Two crank plates in a pallet truck's lift must turn as one. Design the member that joins them. It swings 35° at every lift on a fixed 25 mm shaft, which is held by two side plates with inner faces 266 mm either side of the truck's centre.

The cranks are 20 mm thick, centred 187.5 mm to each side, and will be bored to suit your part. Each works a push rod pinned 55 mm from the shaft's axis. The rods' heads pass 35 mm from that axis. The bearings are bronze bushes, 25 × 32 × 30 mm long, one at each end.

Each rod pushes back across the shaft with 21 kN. On an uneven floor one rod can carry 43 kN and the other nothing, and half of its torque then crosses to the other crank. 200 a year.

The uneven floor sets the section. With 43 kN on one crank, the nearer bush takes 43 × 437.5/500 = 37.6 kN. Over 62.5 mm that bends the tube with 2.35 kN m. Half of 43 kN × 55 mm, or 1.18 kN m, twists it.

A tube of 54 outside and 30 inside has a bending modulus of 13,990 mm³. It sees 168 MPa in bending and 42 in torsion, which S355 carries. At 54 it also stays 8 mm clear of the rods' heads.

The length is 530, so each end has 1 mm to its side plate and the lever can't wander. The ends are faced and bored to 32 for 30 mm, with a small lead-in for pressing the bushes. Between them the 30 bore clears the shaft by 2.5, so only the bushes touch it. The outside stays plain, and the cranks slide on and are welded.

The model, in CadQuery:

```python
"""Lever tube."""

import cadquery as cq

SIDE_IN = 266
TUBE_D = 54
LEVER_BUSH_D = 32


def turned(*profile):
    """Revolves a profile of (diameter, z) about z."""
    return (
        cq.Workplane("XZ")
        .polyline([(d / 2, z) for d, z in profile])
        .close()
        .revolve(360, (0, 0, 0), (0, 1, 0))
    )


def make_lever_tube():
    half = SIDE_IN - 1
    end = [(30, half - 30), (LEVER_BUSH_D, half - 30), (LEVER_BUSH_D, half - 0.5), (LEVER_BUSH_D + 1, half), (TUBE_D, half)]
    return turned(*end, *[(d, -z) for d, z in end[::-1]])


result = make_lever_tube()
```
